Each guide roller of a linear axis hangs below its carriage on one screw, which is also the roller's axle.

- Stack, from the head up: roller inner ring, bore 5 mm, 8 mm across, 8 mm long; shim 1 mm; then the carriage seat.
- Seat: pilot hole 5.02 mm, 3.5 mm deep, followed by an M5 thread usable to 10 mm depth.
- The pilot, not the thread, must locate the roller.
- Radial load 240 N in use, 850 N at the roller's static limit, acting 5 mm below the seat. With the 240 N come 111 N parallel to the axis, 10.5 mm from it.
- The head may not touch the roller's seal, which begins at 8.2 mm diameter, and has 3 mm of height.
- Tightened once from below with a hex key.
- Indoors, lightly oiled.
- 12,000 a year.

At the roller's limit the axle bends by 850 N x 5 mm = 4.25 N m. On a 5 mm shank that is about 350 MPa, with the clamping load on top, so I want class 10.9. At 12,000 a year, cold heading in 23MnB4 with a rolled thread, then hardening, gives this with little waste.

A rolled thread does not centre a roller, so the shank is ground to 4.99 mm. It is 11 mm long: through the roller, through the shim and 2 mm into the pilot. A 1.5 mm neck gives the thread rolls their run-out and falls inside the pilot, away from the highest bending. The remaining 6.5 mm is M5 thread.

The head is 7.5 mm across, just inside the inner ring, and 2.5 mm high. Its 3 mm hexagon is 1.8 mm deep and so ends short of the shank.

A sharp corner between head and shank is one that no grinding wheel leaves, and a hardened screw would crack there first. So a 0.2 mm fillet joins the two, ground together with the shank by a wheel whose corner is dressed to that radius. A ridge left beside the head would jam in the roller's bore. The bore needs a chamfer of at least 0.2 mm to clear the fillet; the brief gives none, so this must be checked on the bought roller.

CAD program (build123d, mm):

```python
"""Roller screw, drawn head up, so upside down from how it hangs. z = 0 is the head's underside; the seat is at z = -9."""

from build123d import *

M3, M4, M5 = 3, 4, 5
PITCH = {M3: 0.5, M4: 0.7, M5: 0.8}
SMALL_R = 0.4
STUD_HEAD_D, STUD_HEAD_H, STUD_KEY, STUD_SOCKET_DEPTH = 7.5, 2.5, 3, 1.8
STUD_L, STUD_PLAIN, STUD_SHANK_D = 19, 11, 4.99  # the shank is ground to g6, and runs through roller and shim into a pilot
STUD_NECK_D, STUD_NECK_L, STUD_CONE_L = 4.48, 1.5, 0.5  # the rolled thread's run-out
STUD_ROOT_R = 0.2  # under the head, ground together with the shank; the chamfer of the roller's bore must clear it
ON_FLOOR = (Align.CENTER, Align.CENTER, Align.MIN)
FROM_TOP = (Align.CENTER, Align.CENTER, Align.MAX)

with BuildPart() as screw:
    Cylinder(STUD_HEAD_D / 2, STUD_HEAD_H, align=ON_FLOOR)
    fillet(screw.edges().group_by(Axis.Z)[-1], SMALL_R)
    Cylinder(STUD_SHANK_D / 2, STUD_PLAIN, align=FROM_TOP)
    fillet(screw.edges().filter_by(GeomType.CIRCLE).group_by(Axis.Z)[1].sort_by(SortBy.RADIUS)[0], STUD_ROOT_R)
    with Locations((0, 0, -STUD_PLAIN)):
        Cone(STUD_NECK_D / 2, STUD_SHANK_D / 2, STUD_CONE_L, align=FROM_TOP)
        Cylinder(STUD_NECK_D / 2, STUD_NECK_L, align=FROM_TOP)
    with Locations((0, 0, -STUD_L)):
        Cylinder(M5 / 2, STUD_L - STUD_PLAIN - STUD_NECK_L, align=ON_FLOOR)
    chamfer(screw.edges().group_by(Axis.Z)[0], PITCH[M5] / 2)
    with BuildSketch(Plane.XY.offset(STUD_HEAD_H)):
        RegularPolygon(STUD_KEY / 2, 6, major_radius=False)
    extrude(amount=-STUD_SOCKET_DEPTH, mode=Mode.SUBTRACT)

result = screw.part
```
